Short rail at each end of the wooden base frame under a TV cabinet; two in a frame.

Datum: middle of the rail's length and height, mm.
- At both ends a leg stands in a 24.2 wide slot on the frame's diagonal, at 45° to the rail. The slot's near side meets the line of the rail's outer face at ±159.
- Behind each leg a corner block, 60 high, is glued to the rail's inner face. The glued area is 45 long, starting where the slot meets that face. The block has 8 mm dowel holes, 18 deep, 16 from that start and 15 above and below mid height. The dowels are 35 long.
- A leg's splay puts up to 35 Nm of bending into the rail.
- The cabinet's floor lies on the frame. The frame packs flat, 80 thick at most.
- Visible from the side of the cabinet, in a dry room.

The rail has to take the leg's bending and give the block a good glue face, so I make it from planed oak, 24 thick and 60 high, as high as the block. The dowel holes weaken it most. There 35 Nm gives about 3 MPa, which is little for oak.

Both ends are mitred at 45°, 318 long over the tips, so that they lie along the legs' sides. That leaves 270 on the inner face.

Four dowel holes, 8 mm across and 18 deep, are bored in the inner face at ±119. Eighteen in the rail and eighteen in the block hold a 35 mm dowel with 1 mm to spare for glue, and 6 mm of oak remains, so nothing shows outside.

The long edges are rounded by 1 mm. Sawing two mitres and boring in a jig is all it takes; the face that shows is lacquered.

The part in CadQuery (millimetres):

```python
"""End rail."""

import cadquery as cq

EASE = 1  # the radius on its arrises
END_RAIL, RAIL_H = 318, 60  # length over the mitres' tips
OAK_T = 24
BLOCK_DOWEL = 16  # corner block's dowels from the mitre's inner edge
FRAME_ROWS = (-15, 15)  # dowels, from a rail's mid height
DOWEL_D = 8
FRAME_DEPTH = 18

# A planed length with its long face toward -y.
rail = cq.Workplane("XY").box(END_RAIL, OAK_T, RAIL_H).edges("|X").fillet(EASE)

# 45 degree mitres: the triangle's sloping sides pass through the rail's tips
mitres = (
    cq.Workplane("XY")
    .polyline([
        (-END_RAIL / 2 - OAK_T, -OAK_T * 3 / 2),
        (END_RAIL / 2 + OAK_T, -OAK_T * 3 / 2),
        (0, (END_RAIL - OAK_T) / 2),
    ])
    .close()
    .extrude(RAIL_H, both=True)
)
rail = rail.intersect(mitres)

# Dowel holes for the corner blocks, in the inner face
reach = END_RAIL / 2 - OAK_T - BLOCK_DOWEL
dowels = (
    cq.Workplane("XZ", origin=(0, OAK_T / 2, 0))
    .pushPoints([(end * reach, z) for end in (1, -1) for z in FRAME_ROWS])
    .circle(DOWEL_D / 2)
    .extrude(FRAME_DEPTH)
)

result = rail.cut(dowels)
```
